- A sheet of the core that carries a servomotor rotor's magnets. The core is 200 long, in five equal packs.
- Datum: the shaft's axis.
- Shaft: 50.06 across. Packs can be heated to 200 °C for fitting. A key 4 wide stands 1.5 proud of the shaft and only sets the angle.
- Magnets: eight a pack, flat-backed, 37 wide, 6 high in the middle and 3 at the edges. Their outside lies at radius 57, and they are glued on.
- Each pack's poles stand 3° on from the last pack's, over one straight key. One kind of sheet must serve all five packs.
- The field in the core is steady.
- 148 N m peak, 4,500 rpm.
- 300,000 sheets a year.

A steady field makes no eddy loss to speak of, so thick, plain sheet will do: 2 mm DC01, stamped in a progressive die.

The outline has eight flats, 102 across, which puts the 6 mm magnets at radius 57. Ribs between the flats reach 111 across. They stand 37.2 apart, so each magnet drops in with 0.2 mm of play and cannot slide sideways while the glue cures.

The bore's limits are 50.00 and 50.04. On the 50.06 shaft even the loosest sheet is 0.02 tight. The tightest needs 0.06, and 200 °C opens the bore by about 0.11, so it goes on with about 0.05 of play, which lasts until the pack has cooled by some 80 °C. At 50 ± 0.04 the tightest would need 0.10. That leaves only 0.01 of play, which is gone once the pack has cooled by some 15 °C, so a tight pack could seize partway along the shaft.

Five notches in the bore, 4.04 wide and 1.8 deep, solve the skew. Each lies at a different pole, off it by one pack's angle: 6, 3, 0, -3 and -6°. Turning a pack to its own notch sets its step. Eight 8 mm holes save about 0.6 kg over the core, and two of them pilot the strip.

The model, in FreeCAD:

```python
"""Rotor lamination."""

import FreeCAD as App
import Part
from FreeCAD import Vector

POLES = 8
CORE_SHEET_T = 2  # the core carries a steady field, so its sheets may be thick
CORE_AF = 102
CORE_BORE = 50  # limits 50.00 and 50.04: tight on the shaft, yet free to slide on at 200 C
CORE_RIB_D, CORE_CORNER_R, MAGNET_PLAY = 111, 0.5, 0.2  # ribs between the flats locate the magnets
CORE_HOLE_D, CORE_HOLE_R = 8, 36
CORE_KEY = 4
CORE_NOTCH_DEPTH = 1.8
CORE_NOTCH_PLAY = 0.04
CORE_NOTCH_POLES = [0, 2, 3, 5, 6]  # a notch to each ring, off its pole by that ring's skew
MAGNET_D, MAGNET_W = 114, 37
MAGNET_RINGS = 5
SKEW = 3

ORIGIN = Vector(0, 0, 0)
AXIS = Vector(0, 0, 1)


def skew(ring):
    return (ring - (MAGNET_RINGS - 1) / 2) * SKEW


def notch_angle(ring):
    """Where a sheet has the notch that takes the key in that ring."""
    return CORE_NOTCH_POLES[ring] * 360 / POLES - skew(ring)


def rounded_box(x, length, width):
    """A block from x outwards, centred on the x axis, with its upright edges rounded."""
    box = Part.makeBox(length, width, CORE_SHEET_T, Vector(x, -width / 2, 0))
    upright = [e for e in box.Edges if e.BoundBox.ZLength > CORE_SHEET_T / 2]
    return box.makeFillet(CORE_CORNER_R, upright)


def core_notches():
    notch = rounded_box(CORE_BORE / 2 - CORE_NOTCH_DEPTH, 2 * CORE_NOTCH_DEPTH, CORE_KEY + CORE_NOTCH_PLAY)
    return [notch.rotated(ORIGIN, AXIS, notch_angle(ring)) for ring in range(MAGNET_RINGS)]


lamination = Part.makeCylinder(CORE_RIB_D / 2, CORE_SHEET_T)

magnet = rounded_box(CORE_AF / 2, MAGNET_D - CORE_AF, MAGNET_W + MAGNET_PLAY)
hole = Part.makeCylinder(CORE_HOLE_D / 2, CORE_SHEET_T, Vector(CORE_HOLE_R, 0, 0))
angles = [pole * 360 / POLES for pole in range(POLES)]

lamination = lamination.cut([magnet.rotated(ORIGIN, AXIS, angle) for angle in angles])
# the seam of the bore lies in a notch, so that it splits no face
bore = Part.makeCylinder(CORE_BORE / 2, CORE_SHEET_T).rotated(ORIGIN, AXIS, notch_angle(0))
lamination = lamination.cut(bore)
lamination = lamination.cut(core_notches())
lamination = lamination.cut([hole.rotated(ORIGIN, AXIS, angle) for angle in angles])

result = lamination
Part.show(result)
```
